The free end of a Bourdon tube has to be closed and joined to the link that drives a gauge's movement. The phosphor bronze tube is a flat oval, 8 x 2 mm, straight for its last 2.5 mm. Measure from the centre of its end face. The link's pivot stands 6.5 mm out from the tube's mid-plane, on the outside of the bend, and 1.4 mm back from the end. The pivot is parallel to the 8 mm width. It is a rivet with a 1.0 mm tenon, whose shoulder ends 5.35 mm above the middle of that width. The link pulls nearly along the tube, with about 0.1 N in use and perhaps 3 N when the movement is on its stop. Air inside reaches 125 psi (0.86 MPa), and the joint must be airtight. We need 200,000 a year.

One piece can both seal the tube and carry the pivot if it is folded from strip. I use 0.6 mm C260 brass, which folds well and takes soft solder. It forms a cap, 2.2 x 8.2 mm inside, leaving 0.1 mm for solder on every side.

Two cheeks lap the tube's flats and two narrow tabs its edges, each by 2.5 mm. The air pushes the cap off with at most 0.86 × 16 = 14 N, which over some 40 mm² of lap is 0.35 MPa in the solder. The corners between cheeks and tabs are open, so the solder must fill them; a leak test has to follow.

The outer cheek runs on upwards and folds out into an ear at the rivet's height. The ear's strip is 2.2 mm wide and ends in a 3.2 mm eye with a 1.1 mm hole. At 3 N on a 5.1 mm lever the upright strip below it is twisted, with about 70 MPa in shear. All folds have a 0.5 mm inside radius, near the strip's thickness.

CAD program (OpenSCAD, mm):

```openscad
// End piece. A folded cap over the tube's tip at x = 0: two cheeks lap the flats,
// two tabs the edges, and solder fills it. The outer cheek's ear carries the link.
// Heights run from the gauge's back, so the centre of the tube's end face is at
// z = 9.95 (TUBE_Z).

$fn = 96;

BOOT_BACK = 2.5;
CASE_T = 1.2;
FLOOR_Z = BOOT_BACK + CASE_T;
SOCKET_H = 13.3;
FOOT_H = 6.6;
SOLDER_GAP = 0.1;
AXIS_Z = FLOOR_Z + SOCKET_H / 2;
FOOT_Z = FLOOR_Z + FOOT_H;
TUBE_W = 8;
TUBE_DEPTH = 2;
TUBE_Z = AXIS_Z - 0.4;
CAP_LAP = 2.5;  // the tube's straight tip, which the end piece caps
STRIP_T = 0.6;
PLATE_T = 0.8;
PLATE_GAP = 4.5;
EYE_D = 3.2;
FOLD_R = 0.5;
CAP_FLOOR = 0.2;
EAR_REACH = 6.5;
RIVET_TENON = 1;
RIVET_PLAY = 0.1;
TENON_PLAY = 0.1;
BOTTOM_Z = FOOT_Z + PLATE_T;
TOP_Z = BOTTOM_Z + PLATE_GAP;
SECTOR_Z = TOP_Z - 1.7;
LINK_Z = SECTOR_Z + STRIP_T + RIVET_PLAY;
EAR_Z = LINK_Z + STRIP_T + RIVET_PLAY;
CAP_W = TUBE_DEPTH + 2 * SOLDER_GAP;
CAP_H = TUBE_W + 2 * SOLDER_GAP;
CHEEK_L = CAP_LAP + CAP_FLOOR - FOLD_R;
EAR_HOLE = [CHEEK_L / 2 - CAP_LAP, EAR_REACH];
eps = 0.01;

function arc(centre, r, from, to, steps = 24) =
    [for (i = [0:steps])
        let (a = from + (to - from) * i / steps)
        centre + r * [cos(a), sin(a)]];

// A rectangle from x = 0, with its two corners at +x rounded.
module round_end(length, width, r) {
    hull() {
        translate([0, -width / 2]) square([length - r, width]);
        for (side = [-1, 1])
            translate([length - r, side * (width / 2 - r)]) circle(r);
    }
}

// A U of strip, open towards -x, with its two folds along z.
module folded_strip(inside, across) {
    length = CAP_LAP + CAP_FLOOR;
    linear_extrude(across - 2 * FOLD_R, center = true)
        difference() {
            round_end(length + STRIP_T, inside + 2 * STRIP_T, FOLD_R + STRIP_T);
            translate([-eps, 0]) round_end(length + eps, inside, FOLD_R);
        }
}

module cheeks() {
    translate([-CAP_LAP, 0, TUBE_Z]) folded_strip(CAP_W, CAP_H);
}

module tabs() {
    translate([-CAP_LAP, 0, TUBE_Z]) rotate([90, 0, 0]) folded_strip(CAP_H, CAP_W);
}

module ear() {
    bend = [CAP_W / 2 + STRIP_T + FOLD_R, EAR_Z - FOLD_R];
    translate([-CAP_LAP, 0, 0])
        rotate([90, 0, 90])
            linear_extrude(CHEEK_L)
                polygon(concat(
                    [[CAP_W / 2, TUBE_Z]],
                    arc(bend, FOLD_R + STRIP_T, 180, 90),
                    [[EAR_REACH, EAR_Z + STRIP_T], [EAR_REACH, EAR_Z]],
                    arc(bend, FOLD_R, 90, 180),
                    [[CAP_W / 2 + STRIP_T, TUBE_Z]]
                ));
}

module end_piece() {
    difference() {
        union() {
            cheeks();
            tabs();
            ear();
            translate([EAR_HOLE.x, EAR_HOLE.y, EAR_Z])
                cylinder(d = EYE_D, h = STRIP_T);
        }
        translate([EAR_HOLE.x, EAR_HOLE.y, EAR_Z - eps])
            cylinder(d = RIVET_TENON + TENON_PLAY, h = STRIP_T + 2 * eps);
    }
}

end_piece();
```
